A hard wire-guide nozzle sits loose in the bore of a small block and has to be kept there, yet be easy to change.

- The block's face is 13 mm wide and 26 mm high. Measure from its bar-side edge and from mid-height.
- The nozzle's axis is at 4 mm, at mid-height. Its collar, Ø5.5 and 2 mm thick, lies on the block's face. From there a Ø2 tip goes on to 17 mm.
- Two M2 screws come through the block at 9.7 mm, 2.8 mm above and below mid-height, and stand 2.5 mm out of its face.
- The running wire can drag the nozzle outwards with up to 30 N. The block's bore takes the sideways pull.
- Enamel dust and loose wire ends are about.
- Yearly need: 360.

The screws come from behind, so this plate has to be their nut. In 3 mm of stainless 303 the M2 screws engage over 2.5 mm, and the threads survive nozzle changes. It is milled from flat bar and passivated.

A Ø6 recess, 2 mm deep, takes the collar, and a Ø2.6 hole lets the tip through. The remaining 1 mm lip holds the nozzle in. At 30 N it is sheared with only 30 / (π × 5.5 × 1) = 1.7 MPa.

The plate is 13 mm wide, as the block is, and 15 mm high. Both screws are on the same side of the nozzle, because the recess leaves only 1 mm of metal towards the bar-side edge.

CAD program (build123d, mm):

```python
"""Nozzle plate."""

from typing import NamedTuple
from build123d import *

NX = (-1, 0, 0)
ON_BASE = (Align.CENTER, Align.CENTER, Align.MIN)
PITCH = {2: 0.4, 3: 0.5, 4: 0.7, 5: 0.8, 6: 1}  # ISO coarse threads


class Holes(NamedTuple):
    """A set of equal holes."""
    into: tuple  # the way in
    at: list  # their mouths
    d: float  # diameter; of a thread, the major one
    depth: float
    thread: float = 0  # tapped length
    steps: tuple = ()  # (diameter, depth) of wider steps, widest first
    through: bool = False
    fit: bool = False  # reamed or bored to H7
    flat: bool = False  # flat bottom
    lead: float = 0  # chamfer or countersink at the mouth
    fine: float = 0  # pitch of a fine thread

    @property
    def pitch(self):
        return self.fine or PITCH[self.d]

    @property
    def core(self):
        return round(self.d - self.pitch, 2) if self.thread else self.d


def tapped_through(into, at, m, depth, steps=()):
    return Holes(into, at, m, depth, thread=depth, steps=steps, through=True)


BLOCK = (10, 13, 26)
WIRE_Y, PLATE_SCREWS = -4, [(-9.7, -2.8), (-9.7, 2.8)]
NOZZLE_PLATE = (3, 15)  # thickness, height
NOZZLE_D = 2
NOZZLE_COLLAR = (5.5, 2)
NOZZLE_PLATE_HOLES = {
    "screws": tapped_through(NX, [(0, y, z) for y, z in PLATE_SCREWS], 2, NOZZLE_PLATE[0]),
    "nozzle": Holes(NX, [(0, WIRE_Y, 0)], NOZZLE_D + 0.6, NOZZLE_PLATE[0], steps=((NOZZLE_COLLAR[0] + 0.5, NOZZLE_COLLAR[1]),), through=True),
}


def slab(xs, ys, zs, mode=Mode.ADD):
    with Locations([(sum(xs) / 2, sum(ys) / 2, sum(zs) / 2)]):
        Box(*(abs(b - a) for a, b in (xs, ys, zs)), mode=mode)


def drill(*sets):
    for holes in sets:
        with Locations(*[Plane(at, z_dir=holes.into) for at in holes.at]):
            for d, depth in (*holes.steps, (holes.d, holes.thread), (holes.core, holes.depth)):
                if depth:
                    Cylinder(d / 2, depth, align=ON_BASE, mode=Mode.SUBTRACT)
            if holes.lead:
                Cone(holes.d / 2 + holes.lead, holes.d / 2, holes.lead, align=ON_BASE, mode=Mode.SUBTRACT)


with BuildPart() as part:
    slab((-NOZZLE_PLATE[0], 0), (-BLOCK[1], 0), (-NOZZLE_PLATE[1] / 2, NOZZLE_PLATE[1] / 2))
    drill(*NOZZLE_PLATE_HOLES.values())

result = part.part
```
